- Job: a channel in which a plastic energy chain lies and rolls beside a robot track.
- Datum: one end of a 1,250 mm bay, on the chain's middle line, at the trough's underside.
- Chain: 166 mm wide, 50 mm high; two runs may lie on each other. Its loop comes down from 450 mm and must find its way in.
- Fixing from below: M6 studs, 45 mm to either side, at 15, 435, 465 and 1,235 mm. Nothing may stand up inside.
- Plastic slide rails, 15 mm wide, may stand inside with their middles 76.5 mm out. Their 4.8 mm screws come from below at 67, 297, 537, 767, 900 and 1,130 mm.
- Coolant must run out.
- Eight a track, 160 a year.

A long open channel with light loads suits sheet: 2 mm S235, laser-cut with all its holes and bent.

Outside it is 176 mm wide, so the chain has 3 mm on each side and cannot wander. The inner bend radius is only 2 mm, which keeps the floor flat out to 84 mm, exactly where a slide rail ends. The walls are 130 mm high and hold two runs, 100 mm, with 28 mm to spare. Above them a 20 mm rim leans out by 30°. It guides links that come down off line, and stiffens the edge.

The M6 studs are clinched into 6 mm holes and lie flush inside. The rail screws get 5.5 mm holes; where no rail stands, these drain the floor. But in four of the eight troughs rails stand along the whole length, and their screws fill all twelve holes. With these alone, coolant would stay on the floor there, save what creeps out at the end gaps, which the supports all but close from below. So three 8 mm drain holes lie on the middle line, at 200, 650 and 1,050 mm, clear of the rails and the supports. Coolant behind the rails reaches them through the 3 mm gaps between rail ends. The length is 1,248 mm, so neighbours meet with a 2 mm gap and tolerances do not add up.

The model, in FreeCAD:

```python
"""Trough. Three holes on its middle line drain it, even where glide rails fill the others."""

import math
import FreeCAD as App
import Part
from FreeCAD import Vector

CLEAR = {5: 5.5, 6: 6.6, 8: 9, 10: 11, 12: 13.5}
MODULE = 2500
GUARD_GAP = 1
TROUGH_W = 176
TROUGH_H = 130
TROUGH_T = 2
TROUGH_R = 2
TROUGH_L, TROUGH_LIP, TROUGH_FLARE = MODULE // 2, 20, 30  # the rim leans out by that angle
SUPPORT_Y = (450, 1250, 2050)
TROUGH_STUD_GAP = (90, 30)
GLIDE_W = 15
GLIDE_PITCH = 833
GLIDE_SCREWS = (-350, -120, 120, 350)
GLIDE_X = TROUGH_W / 2 - TROUGH_T - TROUGH_R - GLIDE_W / 2
GLIDE_Y = [MODULE / 2 + k * GLIDE_PITCH for k in (-1, 0, 1)]  # in each module's two troughs, beyond the chain's fixed end
DRAIN_D, DRAIN_Y = 8, (200, 650, 1050)  # on the middle line, between the supports
FAR = Vector(0, 1, 0)


def square(gap_x, gap_y):
    return [(a * gap_x / 2, b * gap_y / 2) for a in (-1, 1) for b in (-1, 1)]


def rounded_face(corners):
    """Face from (point, radius) corners; the first and last are sharp."""
    edges = []
    at = corners[-1][0]
    for k, (p, r) in enumerate(corners):
        if r == 0:
            edges.append(Part.LineSegment(at, p).toShape())
            at = p
            continue
        u = (corners[k - 1][0] - p).normalize()
        v = (corners[k + 1][0] - p).normalize()
        half = u.getAngle(v) / 2
        first = p + u * (r / math.tan(half))
        middle = p + (u + v).normalize() * (r / math.sin(half) - r)
        last = p + v * (r / math.tan(half))
        edges.append(Part.LineSegment(at, first).toShape())
        edges.append(Part.Arc(first, middle, last).toShape())
        at = last
    return Part.Face(Part.Wire(edges))


def folded_section(path, t, r):
    """Sheet along a path in the XZ plane; the metal lies to the path's left."""
    points = [Vector(x, 0, z) for x, z in path]
    ways = [(b - a).normalize() for a, b in zip(points, points[1:])]
    lefts = [Vector(-w.z, 0, w.x) * t for w in ways]
    other = [points[0] + lefts[0], *[p + (a + b) * (1 / (1 + a.dot(b) / t**2)) for p, a, b in zip(points[1:], lefts, lefts[1:])], points[-1] + lefts[-1]]
    left_turns = [a.cross(b).y < 0 for a, b in zip(ways, ways[1:])]
    point_radii = [0, *[r + t if left else r for left in left_turns], 0]
    other_radii = [0, *[r if left else r + t for left in left_turns], 0]
    return rounded_face(list(zip(points, point_radii)) + list(zip(other, other_radii))[::-1])


def along_y(section, start, end):
    return section.translated(FAR * start).extrude(FAR * (end - start))


def shifted(points, x, y):
    return [(x + a, y + b) for a, b in points]


TROUGH_RIM = (TROUGH_W / 2 + TROUGH_LIP * math.sin(math.radians(TROUGH_FLARE)), TROUGH_H + TROUGH_LIP * math.cos(math.radians(TROUGH_FLARE)))
TROUGH_PATH = [(a * x, z) for a in (-1, 1) for x, z in [(TROUGH_W / 2, 0), (TROUGH_W / 2, TROUGH_H), TROUGH_RIM][::a]]
GLIDE_HOLES = [(a * GLIDE_X, middle + y) for a in (-1, 1) for middle in GLIDE_Y for y in GLIDE_SCREWS]
TROUGH_STUDS = square(*TROUGH_STUD_GAP)
TROUGH_HOLES = [(GLIDE_HOLES, CLEAR[5]), ([at for y in (0, *SUPPORT_Y, MODULE) for at in shifted(TROUGH_STUDS, 0, y)], 6), ([(0, y) for y in DRAIN_Y], DRAIN_D)]
start = 0
end = TROUGH_L

trough = along_y(folded_section(TROUGH_PATH, TROUGH_T, TROUGH_R), start + GUARD_GAP, end - GUARD_GAP)
holes = [Part.makeCylinder(d / 2, 3 * TROUGH_T, Vector(x, y, -TROUGH_T)) for points, d in TROUGH_HOLES for x, y in points if start < y < end]

result = trough.cut(holes)
Part.show(result)
```
